- Small driving gear, used twice in a toy car: on the motor, and at the foot of the spindle that drives the wheels. 400,000 a year.
- Nine teeth, module 0.5, pressure angle 20°.
- Both shafts are 2 mm steel. The motor's is plain, and the spindle's is knurled.
- Each drives a crown gear whose axis crosses its own at 90°. The crown's teeth rise 1.15 mm from a face 3.1 mm from the pinion's axis.
- Crown teeth lie 9.7 to 11.1 mm from the crown's axis at the motor, and 4.8 to 5.95 mm at the spindle.
- Room at the spindle: from 2.2 to 7.75 mm from the crown's axis. The far limit is the frame of the turret that carries the driven wheels. It turns freely on the spindle, and only the pinion keeps it from dropping off when the car is lifted.
- Motor: 6,800 rpm, 2.2 mN m at stall. Spindle: about 650 rpm, 22 mN m at stall.

Nine teeth on a 2 mm shaft leave very little material. A standard tooth would be undercut, and its root would stand only 0.65 mm from the bore. I shift the profile by 0.4 of a module. The root diameter becomes 3.65 mm, which leaves 0.85 mm of wall, and the teeth are thicker at the foot.

The tips then reach 5.8 mm across. They clear the crown's face by 0.2 mm, and the crown's tips clear the pinion's root by about 0.1 mm.

A length of 4 mm covers the crown's teeth in both places with more than 1 mm over at each end, so the mesh needs no exact setting on either shaft. It also fits the room at the spindle. There the pinion holds the turret on, so its place does matter: it is pressed on until flush with the spindle's end, 3.6 mm from the crown's axis. Its other end then stands at 7.6 mm, which leaves the turret's frame 0.15 mm to turn freely.

The bore is 1.95 mm, a press fit on both shafts, with a lead-in at one end. Acetal suits small teeth that run greased. The pinion is moulded with its gate on the end face without the lead-in, away from the teeth. The other end goes on first and faces the turret's frame, where a gate's stub could take up the 0.15 mm. A groove in the pressing tool clears the stub, so that the pinion still comes flush.

CAD program (build123d, mm):

```python
"""Pinion."""

import math
from build123d import *

CUT = Mode.SUBTRACT
Z = Vector(0, 0, 1)
GEAR_PRESS = 1.95
MODULE, PRESSURE, BACKLASH = 0.5, math.radians(20), 0.14
PINION_T = 9
SHIFT = 0.4
PINION_L = 4


def polar(centre, radius, angle):
    return centre[0] + radius * math.cos(math.radians(angle)), centre[1] + radius * math.sin(math.radians(angle))


def rod(at, way, d, length, draft=0):
    """A round bar from a point along a direction; it narrows by the draft as it goes."""
    plane = Plane(at, z_dir=way)
    return Solid.make_cone(d / 2, d / 2 - length * math.tan(math.radians(draft)), length, plane) if draft else Solid.make_cylinder(d / 2, length, plane)


def bore(at, way, d, depth, draft=0):
    add(rod(at, way, d, depth, draft), mode=CUT)


def teeth(count, shift=0.0, thinned=BACKLASH / 2, deeper=0.0):
    """An involute gear's face, with one tooth on +x."""
    pitch = MODULE * count / 2
    base, root = pitch * math.cos(PRESSURE), pitch - MODULE * (1.25 - shift) - deeper
    tip = pitch + MODULE * (1 + min(shift, 0.3))
    involute = lambda r: math.tan(a := math.acos(min(base / r, 1))) - a
    half = lambda r: math.degrees((MODULE * (math.pi / 2 + 2 * shift * math.tan(PRESSURE)) - thinned) / (2 * pitch) + involute(pitch) - involute(r))
    low, edges = max(base, root), []
    for k in range(count):
        point = lambda r, s, step=0: polar((0, 0), r, 360 * (k + step) / count + s * half(r))
        edges += [Edge.make_three_point_arc(point(low, s), point((low + tip) / 2, s), point(tip, s)) for s in (-1, 1)]
        edges += [Edge.make_line(point(tip, -1), point(tip, 1)), Edge.make_line(point(root, 1), point(root, -1, 1))]
        edges += [Edge.make_line(point(root, s), point(low, s)) for s in (-1, 1) if low > root]
    return Face(Wire(edges))


def press_bore(length, d=GEAR_PRESS):
    """A gear's bore for a knurled shaft or the motor's plain one, with a lead-in at z = 0."""
    bore((0, 0, -1), Z, d, length + 2)
    bore((0, 0, 0), Z, d + 0.4, 0.3, 35)


with BuildPart() as pinion:
    extrude(teeth(PINION_T, SHIFT), PINION_L, Z)
    press_bore(PINION_L)

result = pinion.part
```
